A robot's elbow has a large opening at the back through which fitters reach two motors, plugs and grease nipples. Design its lid.

- The opening's flat rim leans 39 degrees from vertical, facing back and up. It is 8.5 mm wide.
- It has four M4 threads, 11 mm deep: a lower pair 188 mm apart and an upper pair 170 mm apart, 187 mm up the slope.
- Steel spacers hold the lid 2 mm off the rim, over a soft 3 mm gasket.
- Two 60 mm motors stand out of the opening: one by 59 mm, 69 mm above the lower screws; the other by 51 mm, 141 mm above them.
- The elbow is a rounded body about 241 mm wide. The lid must carry on its surface, with no ledge to hold water.
- Spray and coolant outside; no load but handling.
- 200 a year, opened for every service.

A deep, doubly curved shell at 200 a year points to sand casting, so the lid is A356 with a 4 mm wall. It follows the elbow's skin beyond the sloping rim, which also gives the motors their room.

At the rim the wall thickens inward to 8.5 mm over a height of 5 mm, to match the elbow's face and give the gasket its full width. The rim is faced flat. With the spacers setting 2 mm, the 3 mm sponge is squeezed by a third, however hard the screws are driven.

Each screw has a 17 mm boss inside. From outside, a notch 10 mm wide goes down to a seat 5 mm above the rim and opens outward, so a key reaches the head and water runs off. An M4 × 16 then has 16 − 5 − 2 = 9 mm of thread in the elbow.

The lower two notches point away from the lid's middle. Upper ones that did so would open up the slope, and their closed ends would hold water about 3.5 mm deep round the screws. So the upper two open sideways and 10 degrees down the slope, and their bosses are drawn out to the skin, which keeps about 4 mm of metal between each notch and the inside.

CAD program (build123d, mm):

```python
"""Elbow lid. Its rim's face lies on z = 0, 2 mm off the elbow's, and the lid rises towards +z; y runs up the slope, from 32 mm below the lower screws."""

import math
from collections import namedtuple
from functools import cache
from types import SimpleNamespace as Sizes
from build123d import *

Holes = namedtuple("Holes", "on points d start end kind", defaults=["drill"])
Bore = namedtuple("Bore", "on start steps at", defaults=[(0, 0)])
Track = namedtuple("Track", "on r width angles start end")
Mark = namedtuple("Mark", "on depth")
STOCK = 2.5  # machining stock on castings
LEAD = 0.5  # lead-in chamfer
LID_GAP = 2
PITCH = {3: 0.5, 4: 0.7, 5: 0.8, 6: 1, 8: 1.25, 10: 1}  # M10 is the plugs' fine thread
CLEAR = {3: 3.4, 4: 4.5, 5: 5.5, 6: 6.6, 8: 9}
MOTOR_80 = Sizes(name="Motor 80", frame=80, flange=7, lengths=(82, 124, 146), pilot=70, pcd=90, screw=6, screw_length=16, shaft=19, shaft_length=35,
                 key=6, key_top=12, sockets=(69, 135), socket=(12, 22, 22), plugs=((13.8, 9.6, 9), (12.9, 6.9, 6)))
MOTOR_60 = Sizes(name="Motor 60", frame=60, flange=7, lengths=(52, 92, 130), pilot=50, pcd=70, screw=5, screw_length=16, shaft=14, shaft_length=30,
                 key=5, key_top=9, sockets=(63, 119), socket=(12, 20, 20), plugs=((13.8, 9.6, 9), (12.9, 6.9, 6)))
LARGE_DOG = Sizes(foot_r=94, foot=6, foot_angle=14, foot_depth=32, sill=0, r=92.5, track=16, depth=16, bay_r=93, bay=18, anvil=7.5,
                  tube_d=12, tube_wall=1.5, tube_length=40, tube_level=7.5, mouth_r=93)
SMALL_DOG = Sizes(foot_r=75.5, foot=4, foot_angle=11, foot_depth=22, sill=2.5, r=72.5, track=8, depth=14, bay_r=75, bay=14, anvil=3.5,
                  tube_d=8, tube_wall=1.2, tube_length=33, tube_level=8, mouth_r=73)
LARGE = Sizes(name="Large", motor=MOTOR_80, ratio=36.57, pad=56, collar=67, collar_d=156, ring=98, ring_d=202, well_d=52, ports=55, outlet_r=66, dog=LARGE_DOG,
              tube_d=40, tube_bore=35, tube_nose=36.8, tube_seal_d=55, tube_ring=39, bearing=(50, 65), gear_bore=46, gear_width=11, gear_pcd=76, hub_d=84, bore=43,
              back=108, seat=120, flange=140, nose=156, out=160, pilot_d=140, pilot_floor=107, flange_d=181, case_d=140, out_d=120,
              screw=8, screws=12, case_pcd=166, first_screw=0, case_screw=25, case_thread=15.5, out_pcd=96, seal=(160, 12), way_d=48)
SMALL = Sizes(name="Small", motor=MOTOR_60, ratio=27, pad=46, collar=51, collar_d=152, ring=84, ring_d=160, well_d=39, ports=50, outlet_r=55, dog=SMALL_DOG,
              tube_d=34, tube_bore=30, tube_nose=31.6, tube_seal_d=48, tube_ring=32, bearing=(40, 52), gear_bore=37, gear_width=9, gear_pcd=62, hub_d=70, bore=36,
              back=80, seat=92, flange=110, nose=123, out=128, pilot_d=110, pilot_floor=77, flange_d=146, case_d=115, out_d=100,
              screw=6, screws=8, case_pcd=132, first_screw=22.5, case_screw=20, case_thread=12.5, out_pcd=57, seal=(130, 10), way_d=44)
OUTLET = Sizes(d=6, level=3, thread=9, screw=6, sunk=1, rib_d=16)  # grease outlets of other parts; the lid has none
MARK = Sizes(width=2, run=6, depth=1, edge=4)  # zero marks of other parts; the lid has none
DOWN = Plane((0, 0, 0), x_dir=(-1, 0, 0), z_dir=(0, 0, -1))  # a housing's axis through its neck
FRONT = Plane((0, 0, 0), x_dir=(1, 0, 0), z_dir=(0, -1, 0))  # and towards the upper arm
AXIS_1 = Sizes(number=1, unit=LARGE, on=DOWN, teeth=(31, 109))
AXIS_2 = Sizes(number=2, unit=LARGE, on=FRONT, teeth=(31, 99))
AXIS_3 = Sizes(number=3, unit=SMALL, on=FRONT, teeth=(25, 93))
AXIS_4 = Sizes(number=4, unit=SMALL, on=DOWN, teeth=(30, 88))
HOUSINGS = {
    "shoulder": Sizes(unit=LARGE, axes=(AXIS_1, AXIS_2), face_r=105,
                      corners=[(125, 94, 110), (-134, 116, 42), (-132, -98, 52), (131, -98, 42)], crowns=[(-27, 129.5), (-147, 12), (0, -122), (139.5, -14)],
                      front=[(0, 0), (-65, 0.06), (-88, 0.02), (-140, 1)], rear=[(0, 1), (100, 0.98), (126, 0.93), (130, 0.45)],
                      neck=[(110, 130), (111.3, 116), (117, 96)], rim=(116, -100), slope=38,
                      lid_screws=[(-89, 248), (104, 269), (98, 20), (-106, 25)], vents=[((-107, -125.1, 52), (-0.7, -0.68, 0.22))], vent_thread=11),
    "elbow": Sizes(unit=SMALL, axes=(AXIS_4, AXIS_3), face_r=80,
                   corners=[(101, 90, 62), (-101, 90, 62), (-116, -82, 52), (116, -82, 52)], crowns=[(0, 113.5), (-120.5, -20), (0, -107), (120.5, -20)],
                   front=[(0, 0), (-55, 0.04), (-72, 0), (-110, 1)], rear=[(0, 1), (84, 0.978), (109, 0.91), (112, 0.4)],
                   neck=[(79, 110), (81, 101), (90, 86)], rim=(99, -86), slope=39,
                   lid_screws=[(85, 219), (-85, 219), (-94, 32), (94, 32)], vents=[((side * 86, -103.9, 0), (side * 0.71, -0.7, 0)) for side in (1, -1)], vent_thread=7),
}
LID_WALL = 4
RIM_WIDTH = 8.5
RIM_HEIGHT = 5
LID_BOSS_D, LID_SEAT, LID_NOTCH = 17, 5, Sizes(width=10, length=20, height=54, fall=10)  # the upper notches fall so many degrees down the slope


def rim_plane(name):
    h = HOUSINGS[name]
    return Plane((0, *h.rim), x_dir=(-1, 0, 0), z_dir=(0, math.cos(math.radians(h.slope)), math.sin(math.radians(h.slope))))


def lid_points(name):
    return HOUSINGS[name].lid_screws


def lid_holes(name):
    return Holes(Plane.XY, lid_points(name), CLEAR[4], 0, LID_SEAT + 1)


def lid_notches(name):
    """Each screw's notch opens outward, along its x axis; the upper two open sideways with a fall, so that they drain."""
    middle = sum(map(Vector, lid_points(name)), Vector()) / 4
    outward, fall = [Vector(p) - middle for p in lid_points(name)], math.tan(math.radians(LID_NOTCH.fall))
    return [Plane((*p, LID_SEAT), x_dir=(v.X, min(v.Y, -fall * abs(v.X)), 0)).location for p, v in zip(lid_points(name), outward)]


COUNTERSINK_D = 9  # ISO 10642 M4


def outline(points):
    """A polygon; a third number rounds that corner."""
    with BuildSketch() as sketch:
        Polygon(*[p[:2] for p in points], align=None)
        for x, y, radius in (p for p in points if len(p) == 3):
            fillet(sketch.vertices().sort_by_distance((x, y, 0))[0], radius)
    return sketch.face()


def turned(points, on=Plane.XY, at=(0, 0)):
    """The half section (radius, z) revolved."""
    return on * Pos(*at) * Solid.revolve(Plane.XZ * outline(points), 360, Axis.Z)


def rod(d, start, end, on=Plane.XY, at=(0, 0)):
    return on * Pos(*at, min(start, end)) * Solid.make_cylinder(d / 2, abs(end - start))


def track_outline(t):
    with BuildSketch() as sketch:
        SlotArc(Edge.make_circle(t.r, start_angle=t.angles[0], end_angle=t.angles[1]), t.width)
    return sketch.face()


def track_solid(t):
    return t.on * Solid.extrude(Pos(0, 0, t.start) * track_outline(t), (0, 0, t.end - t.start))


def mark_solid(mark):
    with BuildSketch() as sketch:
        SlotCenterPoint((MARK.run / 2, 0), (0, 0), MARK.width)
    return mark.on * Solid.extrude(Pos(0, 0, -mark.depth) * sketch.face(), (0, 0, mark.depth + 1))


def drilled_depth(holes):
    """A blind thread is drilled three pitches deeper, a blind reamed hole 1.5 mm."""
    return abs(holes.end - holes.start) + {"tap": 3 * PITCH.get(holes.d, 0), "ream blind": 1.5}.get(holes.kind, 0)


def drill_size(holes):
    return holes.d - PITCH[holes.d] if holes.kind.startswith("tap") else holes.d - 0.2 if holes.kind.startswith("ream") else holes.d


def bore_steps(bore):
    """Diameter, mouth and floor of each step; a step's mouth is the floor before it, unless it names its own."""
    floors = [bore.start, *[step[1] for step in bore.steps]]
    return [(step[0], step[2] if len(step) == 3 else before, step[1]) for step, before in zip(bore.steps, floors)]


def cutters(*features):
    """The metal that tracks, marks, bores with their lead-ins, and holes take away."""
    solids = []
    for f in features:
        if isinstance(f, (Track, Mark)):
            solids.append(track_solid(f) if isinstance(f, Track) else mark_solid(f))
            continue
        if isinstance(f, Bore):
            for d, mouth, floor in bore_steps(f):
                lead = math.copysign(LEAD, floor - mouth)
                solids.append(turned([(0, mouth), (d / 2 + LEAD, mouth), (d / 2, mouth + lead), (d / 2, floor), (0, floor)], f.on, f.at))
            continue
        way = math.copysign(1, f.end - f.start)
        section = [(0, f.start), (f.d / 2, f.start), (f.d / 2, f.end)]
        if f.kind == "countersink":
            section[1:2] = [(COUNTERSINK_D / 2, f.start), (f.d / 2, f.start + way * (COUNTERSINK_D - f.d) / 2)]
        if f.kind == "tap mouth":
            section[2:] = [(f.d / 2, f.start + way * OUTLET.thread), (drill_size(f) / 2, f.start + way * OUTLET.thread), (drill_size(f) / 2, f.end)]
        if f.kind in ("tap", "ream blind"):
            section += [(drill_size(f) / 2, f.end), (drill_size(f) / 2, f.start + way * drilled_depth(f))]
        hole = turned([*section, (0, section[-1][1])])
        solids += [f.on * Pos(*p) * hole for p in f.points]
    return solids


def poles_of(arc):
    handle = 4 / 3 * math.tan(arc.length / arc.radius / 4) * arc.radius
    return [arc @ 0, arc @ 0 + (arc % 0) * handle, arc @ 1 - (arc % 1) * handle, arc @ 1]


@cache
def pillow(name, inset=0):
    """The skin of a housing and its lid; with an inset, the inside of their wall."""
    h = HOUSINGS[name]
    with BuildSketch() as widest:
        with BuildLine():
            for k, crown in enumerate(h.crowns):
                ThreePointArc(h.corners[k][:2], crown, h.corners[(k + 1) % 4][:2])
        make_face()
        for x, z, radius in h.corners:
            fillet(widest.vertices().sort_by_distance((x, z, 0))[0], radius)
    arcs = [Edge.make_three_point_arc(*[arc @ t + (arc.arc_center - arc @ t) * inset / arc.radius for t in (0, 0.5, 1)]) for arc in widest.face().outer_wire().order_edges()]
    sense, r = math.copysign(1, (arcs[0] @ 0).cross(arcs[0] % 0).Z), h.face_r - inset
    turns = [sense * 360 * sum(arc.length for arc in arcs[:k]) / sum(arc.length for arc in arcs) for k in range(len(arcs) + 1)]
    first = sum(((arc @ 0).rotate(Axis.Z, -turn) for arc, turn in zip(arcs, turns)), Vector()).normalized() * r
    rounds = [Edge.make_three_point_arc(*[first.rotate(Axis.Z, t) for t in (a, (a + b) / 2, b)]) for a, b in zip(turns, turns[1:])]
    faces = []
    for guide, blend in ((h.front, lambda p, q, share: p + (q - p) * share), (h.rear, lambda p, q, share: p * share)):
        shorter = 1 - inset / abs(guide[-1][0])
        nets = [[[Plane.XZ.offset(-y * shorter).from_local_coords(blend(p, q, share)) for p, q in zip(poles_of(arc), poles_of(circle))] for y, share in guide]
                for arc, circle in zip(arcs, rounds)]
        faces += [*map(Face.make_bezier_surface, nets), Face(Wire([Edge.make_bezier(*net[-1]) for net in nets]))]
    return Solid(Shell(faces)).fix()


def beyond_rim(name, inset, start):
    with BuildPart() as skin:
        add(rim_plane(name).offset(LID_GAP).location.inverse() * pillow(name, inset))
        add(rod(800, -300, start), mode=Mode.SUBTRACT)
    return skin.part


def lid_outside(name):
    """The rest of the skin, beyond the sloping rim"""
    return beyond_rim(name, 0, -STOCK)


def lid_room(name):
    r = LID_BOSS_D / 2
    with BuildPart() as room:
        add([beyond_rim(name, LID_WALL, RIM_HEIGHT), beyond_rim(name, RIM_WIDTH, -STOCK)])
        add([turned([(0, -10), (r, -10), (r + 3, 90), (0, 90)], at=p) for p in lid_points(name)], mode=Mode.SUBTRACT)
        with BuildSketch(*lid_notches(name)[:2]):  # the upper bosses are drawn out to the skin, a wall's thickness round their notches
            SlotCenterPoint((LID_NOTCH.length / 2 + 2, 0), (2, 0), LID_NOTCH.width + 2 * LID_WALL)
        extrude(amount=LID_NOTCH.height, mode=Mode.SUBTRACT)
    return room.part


@cache
def lid(name):
    with BuildPart() as cover:
        add(lid_outside(name))
        add(rod(800, -10, 0), mode=Mode.SUBTRACT)
        add(lid_room(name), mode=Mode.SUBTRACT)
        with BuildSketch(*lid_notches(name)):
            SlotCenterPoint((LID_NOTCH.length / 2, 0), (0, 0), LID_NOTCH.width)
        extrude(amount=LID_NOTCH.height, mode=Mode.SUBTRACT)
        add(cutters(lid_holes(name)), mode=Mode.SUBTRACT)
    return cover.part


result = lid('elbow')
```
